An air-cooled petrol engine in a vehicle's nose needs a lid and a rear wall to keep its hot air from the electrics; 50 a year. With x aft, y across and z up from the ground, the wall screws to a cross-bearer's rear face at x -601, z 730, and the lid to a ledge at z 1205 from x -890 to -856, while the body's sides stand at y ±420 and the doors in them at y ±422. A generator of 270 mm diameter passes through the wall at z 905, an air filter of 190 mm through the lid at x -750, and both rock by up to 8 mm; a starter cable (y 190, z 835) and a fuel hose (y 0, z 1100) also pass. It drops over engine and generator, past a 314 mm plate under the latter, and its lid carries a heat shield at x -810 and -750, y -386, whose arm is screwed to the wall at y -386, z 764.

It has to drop over a generator that already sticks out, so the rear wall is open below it: a slot 316 mm wide runs from the shaft's height to the lower edge, and the separate plate fills it.

The round holes are 286 and 206 mm, the bodies plus 8 mm all round for their rocking; soft edge seals close that gap. Two 40 mm holes take grommets for cable and hose.

One sheet of 2 mm aluminium, laser-cut and folded, makes lid and wall. Steel of that thickness would weigh nearly three times as much. Flanges of 25 mm along the sides stiffen both and give a sealing strip a face to sit on, 8 mm from the body's sides and 10 mm from its doors. The lid overlaps the ledge by 28 mm. Four screws hold it there and four at the bearer, all reached from above or behind. Pressed-in M6 nuts take the heat shield's screws.

CAD program (CadQuery, mm):

```python
"""Engine cowl. Lid and rear wall of the hot room, whose air leaves by the front doors' vents and the nose's floor. Generator and air filter stand outside it."""

import cadquery as cq

CLEAR = {3: 3.4, 4: 4.5, 5: 5.5, 6: 6.6, 8: 9, 10: 11, 12: 13.5, 14: 15.5, 16: 17.5}  # ISO 273 holes
CLINCH = {4: (5.4, 7.9, 2), 5: (6.4, 8.7, 2), 6: (8.7, 11, 4)}  # self-clinching nuts: hole, body, height
SKIN = 2
DECK_Z = 700
BEARER_X = (-870, -640)
BEARER_SIDES = (-54, 35)
BEARER_T = 4
CRANK_Z = 905
EXHAUST_X = -780
COWL_X = -890
COWL_Y = 412
COWL_Z = 1205
COWL_LAP = 34
COWL_FLANGE = 25
FILTER_X = -750
FILTER_D = 190


def drill(spots, d, plane, depth=10):
    """Cutters for holes at spots on a plane, half the depth to each side of it."""
    return cq.Workplane(plane).pushPoints(spots).circle(d / 2).extrude(depth / 2, both=True)


def folded(plane, corner, ends, t, r=None):
    """Section of a sheet of thickness t, outside the corner of its inner faces, with a bend of inside radius r."""
    r = r or t
    (u, v), (u0, v0) = corner, ends
    return (
        plane.moveTo(u0, v)
        .lineTo(u - r, v)
        .tangentArcPoint((r, -r))
        .lineTo(u, v0)
        .lineTo(u + t, v0)
        .lineTo(u + t, v - r)
        .tangentArcPoint((-r - t, r + t))
        .lineTo(u0, v + t)
        .close()
    )


GENERATOR_D = 270
STARTER_STUD = (-668, 190, 835)
FUEL_INLET = (-640, 0, 1100)
BEARER_LIP, COWL_BACK = 44, BEARER_X[1] + BEARER_SIDES[1] + BEARER_T
COWL_AT = cq.Plane((COWL_BACK, 0, 0), (0, 1, 0), (1, 0, 0))
COWL_TOP = cq.Plane((0, 0, COWL_Z), (1, 0, 0), (0, 0, 1))
COWL_FEET, COWL_SCREWS = [(y, DECK_Z + 30) for y in (-340, -170, 170, 340)], [(COWL_X + 20, y) for y in (-330, -130, 130, 330)]
COWL_WAYS = [STARTER_STUD[1:], FUEL_INLET[1:]]
COWL_FOOT = DECK_Z + 12
CLOSER_W = 314
COWL_PLAY = 8
GENERATOR_HOLE, FILTER_HOLE = GENERATOR_D + 2 * COWL_PLAY, FILTER_D + 2 * COWL_PLAY
SHIELD_Y = -368
SHIELD_ARM = (750, 778)
SHIELD_TOP_SCREWS, SHIELD_ARM_SCREW = [(EXHAUST_X + dx, SHIELD_Y - 18) for dx in (-30, 30)], (SHIELD_Y - 18, sum(SHIELD_ARM) / 2)
GROMMET_HOLE = 40

x, y, z, front, foot = COWL_BACK, COWL_Y - SKIN, COWL_Z, COWL_X + 6, COWL_FOOT

# Rear wall and lid
cowl = folded(cq.Workplane("XZ"), (x, z), (front, foot), SKIN).extrude(y - SKIN, both=True)

# Side flanges of the rear wall and of the lid
low, high = DECK_Z + BEARER_LIP + 4, z - COWL_FLANGE - 2
wall_flange = folded(
    cq.Workplane("XY", origin=(0, 0, low)), (x, y), (x - COWL_FLANGE, y - 2 * SKIN), SKIN
).extrude(high - low)
start, end = COWL_X + COWL_LAP + 4, x - 8
lid_flange = folded(
    cq.Workplane("YZ", origin=(start, 0, 0)), (y, z), (y - 2 * SKIN, z - COWL_FLANGE), SKIN
).extrude(end - start)
for flange in (wall_flange, lid_flange):
    cowl = cowl.union(flange).union(flange.mirror("XZ"))

# Way for the generator, open to the foot
cowl = cowl.cut(cq.Workplane(COWL_AT).center(0, CRANK_Z).circle(GENERATOR_HOLE / 2).extrude(SKIN))
cowl = cowl.cut(
    cq.Workplane(COWL_AT).center(0, (CRANK_Z + foot) / 2).rect(CLOSER_W + 2, CRANK_Z - foot).extrude(SKIN)
)

for spots, d, plane in (
    (COWL_FEET, CLEAR[6], COWL_AT),
    (COWL_WAYS, GROMMET_HOLE, COWL_AT),
    (COWL_SCREWS, CLEAR[6], COWL_TOP),
    ([(FILTER_X, 0)], FILTER_HOLE, COWL_TOP),
    (SHIELD_TOP_SCREWS, CLINCH[6][0], COWL_TOP),
    ([SHIELD_ARM_SCREW], CLINCH[6][0], COWL_AT),
):
    cowl = cowl.cut(drill(spots, d, plane))

result = cowl
```
